- Links the ball nut of a dip coater's enclosed lift to the slider outside.
- Datum: screw axis, at the slider's mid-height.
- Nut, from below: body 24 × 30 mm, flange seat 56 mm down, four M4 at 45° on a 32 mm circle. The screw is 12 mm.
- Two guide blocks: faces 16 mm behind, centred at −10 and +34 mm; each has four M3 threads, 25 × 20 mm apart, reached only from the front.
- Housing slot: 35 mm wide, lips 19 to 24 mm in front.
- Slider: seats 30 mm in front; six M3 at ±26 mm, heights 0 and ±21.
- A 45 mm sealing strip passes 28.2 mm in front, over a 16 mm wide guide seated at 22 mm, with two M3 at heights ±12.
- Sensor flag: left side, 16.5 mm out; two M3, 8 mm behind, heights −10 and +12.
- Upper stop: meets the top 51 mm up.
- Load: 300 N thrust, 50 N m pitching.
- 24 a year.

Nut bore and block seat must agree, or the screw binds. One piece of 6061-T6 holds both, milled from the back, the front and the lower end, with the bore placed within 0.04 mm. A fourth set-up, from the left, drills and taps the flag's two holes.

A stem 33 mm wide runs from −56 to +51 mm. It passes the 35 mm slot with 1 mm on each side. The nut's flange sits under it, so the load presses on the flange, and the four screws pull only when the lift pushes down on something. The block screws go in from the front, through counterbores that end 26.5 mm from the blocks, so that a 30 mm screw takes 3.5 mm of thread.

In front, wings 60 mm wide and 56 mm high carry the slider. A trough 46 mm wide lets the strip through and leaves webs 2.5 mm thick. These are the weakest place. At 50 N m the outer ends carry 48 N/mm, bent over half of a 6.5 mm gap: 48 × 3.25/(2.5²/6) = 150 MPa, about half of yield.

The model, in CadQuery:

```python
"""Carriage."""

import cadquery as cq

BODY_W = 60
FRONT = -24
SEAT = 32
BLOCK_H = 16
BLOCK_ALONG = 20
BLOCK_ACROSS = 25
BLOCK_Z = (-10, 34)  # from the slider's middle
SLIDER_UNDER = FRONT - 1
STEM_W, STEM_LOW, STEM_HIGH, STEM_FRONT, STEM_BACK = 33, -56, 51, -22, SEAT - BLOCK_H
WING_L, WING_FRONT, WING_SCREW_X, WING_SCREW_Z = 56, -30, 26, 21
TROUGH_W, TROUGH_FLOOR, PASSAGE_D = 46, -27.5, 14
GUIDE_W, GUIDE_SCREW_Z = 16, 12
FLAG_Z = 1
FLAG_SCREW_Y = 8
FLAG_SCREW_Z = 11
NUT_D = 24
NUT_L = 40
NUT_FLANGE_T = 10
NUT_PCD = 32
NUT_ROOM = NUT_L - NUT_FLANGE_T + 1
PITCH = {2.5: 0.45, 3: 0.5, 4: 0.7, 5: 0.8, 6: 1, 8: 1.25, 10: 1.5, 12: 1.5}
CLEAR = {2.5: 2.9, 3: 3.4, 4: 4.5, 5: 5.5, 6: 6.6, 8: 9}
COUNTERBORE = {3: 6, 4: 8, 5: 10, 6: 11, 8: 14}
PLAY, LEAD_IN = 0.05, 0.5
BOTH = (-1, 1)


def tapped(part, plane, at, m, depth):
    """Cuts blind tapped holes at points of the plane, each with its deeper pilot hole."""
    pilot_d = round(m - PITCH[m] + 0.01, 1)
    return (
        part.copyWorkplane(plane)
        .pushPoints(at).hole(m, depth)
        .pushPoints(at).hole(pilot_d, depth + 2 * PITCH[m])
    )


def facing(y):
    """The upright plane at y, seen from the front: a sketch's x and y are x and z, and extrusions come forward."""
    return cq.Workplane("XZ", origin=(0, y, 0))


WING_SCREWS = [(s * WING_SCREW_X, k * WING_SCREW_Z) for s in BOTH for k in (-1, 0, 1)]
BLOCK_SCREWS = [(s * BLOCK_ACROSS / 2, z + t * BLOCK_ALONG / 2) for z in BLOCK_Z for s in BOTH for t in BOTH]
BLOCK_SCREW_SEAT = STEM_BACK - 26.5
NUT_SCREWS = [(s * NUT_PCD / 8**0.5, t * NUT_PCD / 8**0.5) for s in BOTH for t in BOTH]

stem = facing(STEM_BACK).center(0, (STEM_LOW + STEM_HIGH) / 2).rect(STEM_W, STEM_HIGH - STEM_LOW).extrude(STEM_BACK - STEM_FRONT)
neck = facing(STEM_FRONT).rect(STEM_W, WING_L).extrude(STEM_FRONT - SLIDER_UNDER)  # the neck, in the body's slot
wings = facing(SLIDER_UNDER).rect(BODY_W, WING_L).extrude(SLIDER_UNDER - WING_FRONT)
trough = facing(TROUGH_FLOOR).rect(TROUGH_W, WING_L).extrude(TROUGH_FLOOR - WING_FRONT)  # the strip runs here
guide = facing(STEM_FRONT).rect(GUIDE_W + 4 * PLAY, WING_L).extrude(STEM_FRONT - TROUGH_FLOOR)
carriage = stem.union(neck).union(wings).cut(trough).cut(guide)

# the nut's room and the screw's passage, from below
underside = cq.Workplane("YX", origin=(0, 0, STEM_LOW))
carriage = carriage.copyWorkplane(underside).hole(NUT_D, NUT_ROOM)
carriage = carriage.faces("<Z").edges("%CIRCLE").chamfer(LEAD_IN)
carriage = carriage.copyWorkplane(underside).hole(PASSAGE_D, STEM_HIGH - STEM_LOW)

# block screws, sunk from the trough between the wings and from the stem's front beyond them
for y, between in ((TROUGH_FLOOR, True), (STEM_FRONT, False)):
    carriage = (
        carriage.copyWorkplane(facing(y))
        .pushPoints([(x, z) for x, z in BLOCK_SCREWS if (abs(z) < WING_L / 2) == between])
        .cboreHole(CLEAR[3], COUNTERBORE[3], BLOCK_SCREW_SEAT - y, STEM_BACK - y)
    )

carriage = carriage.copyWorkplane(facing(WING_FRONT)).pushPoints(WING_SCREWS).hole(3, SLIDER_UNDER - WING_FRONT)
carriage = tapped(carriage, facing(STEM_FRONT), [(0, s * GUIDE_SCREW_Z) for s in BOTH], 3, 6.5)
carriage = tapped(carriage, underside, NUT_SCREWS, 4, 11.5)
carriage = tapped(
    carriage,
    cq.Workplane("ZY", origin=(-STEM_W / 2, 0, 0)),
    [(FLAG_Z + s * FLAG_SCREW_Z, FLAG_SCREW_Y) for s in BOTH],
    3,
    6,
)

result = carriage
```
